This is the outer skin of a car's rear muffler, which may be up to 280 mm wide and 170 mm high. Measured from its outlet end and the gas tube's axis, it houses that tube with its wrap (88 mm across), a 48.3 mm side tube 78 mm to one side, packing round both, and cross walls at 50 and 301 mm with a further chamber of about 80 mm beyond the second; a valve shaft's sleeve, 18.8 mm across, passes through the top 81 mm from the outlet end, where the skin must lie 76.2 mm above the axis. It sees 0.5 bar inside, about 150 °C near the sleeve, road salt and stones, and 3,000 are needed a year with as little mass as possible.

The sleeve fixes the top at 76.2 mm, so the section is 152.4 mm high. A width of 254 mm leaves nearly 24 mm for packing outside the side tube, and a length of 381 mm gives the last chamber its 80 mm.

Salt calls for stainless steel, and 304 rolls and welds well. At 1.2 mm the skin weighs 658 x 381 x 1.2 mm³ x 7.9 g/cm³ = 2.4 kg; 1.5 mm would add 0.6 kg.

The oval is four tangent arcs, of 65 mm radius at the sides and 242 mm at top and bottom, so the rolls meet no corner. The blank is laser-cut with its one 19 mm hole, rolled, and butt-welded along the underside, away from that hole.

The flatter top and bottom are the weak sides under pressure. The 251 mm between the cross walls needs a pressure test.

The part in FreeCAD (millimetres):

```python
"""Shell. The origin is on the gas tube's axis at the outlet end; the shell runs from there toward -Z, and its top is toward +Y."""

from math import atan2, cos, degrees, radians, sin
import FreeCAD as App
import Part
from FreeCAD import Vector

WIDTH, HEIGHT, LENGTH, SIDE_R = 254, 152.4, 381, 65
SHEET = 1.2
AXIS_Z = HEIGHT / 2
SIDE_X = WIDTH / 2 - SIDE_R
CROWN_R = (SIDE_X**2 + AXIS_Z**2 - SIDE_R**2) / (2 * (AXIS_Z - SIDE_R))
CROWN_ANGLE = degrees(atan2(SIDE_X, CROWN_R - AXIS_Z))  # where the crown runs into the side
VALVE_Y = 81
SLEEVE_HOLE = 19


def polar(r, angle):
    return r * cos(radians(angle)), r * sin(radians(angle))


def oval(inset=0):
    """The body's section: two crown arcs and two side arcs."""
    a, b = WIDTH / 2 - inset, HEIGHT / 2 - inset
    x, y = polar(CROWN_R - inset, 90 - CROWN_ANGLE)
    y -= CROWN_R - HEIGHT / 2
    arcs = [
        Part.Arc(Vector(-x, y, 0), Vector(0, b, 0), Vector(x, y, 0)),
        Part.Arc(Vector(x, y, 0), Vector(a, 0, 0), Vector(x, -y, 0)),
        Part.Arc(Vector(x, -y, 0), Vector(0, -b, 0), Vector(-x, -y, 0)),
        Part.Arc(Vector(-x, -y, 0), Vector(-a, 0, 0), Vector(-x, y, 0)),
    ]
    return Part.Face(Part.Wire([arc.toShape() for arc in arcs]))


along = Vector(0, 0, -LENGTH)
shell = oval().extrude(along).cut(oval(SHEET).extrude(along))

sleeve_hole = Part.makeCylinder(
    SLEEVE_HOLE / 2,  # for the shaft sleeve
    HEIGHT,
    Vector(0, 0, -VALVE_Y),
    Vector(0, 1, 0),
)

result = shell.cut(sleeve_hole)
Part.show(result)
```
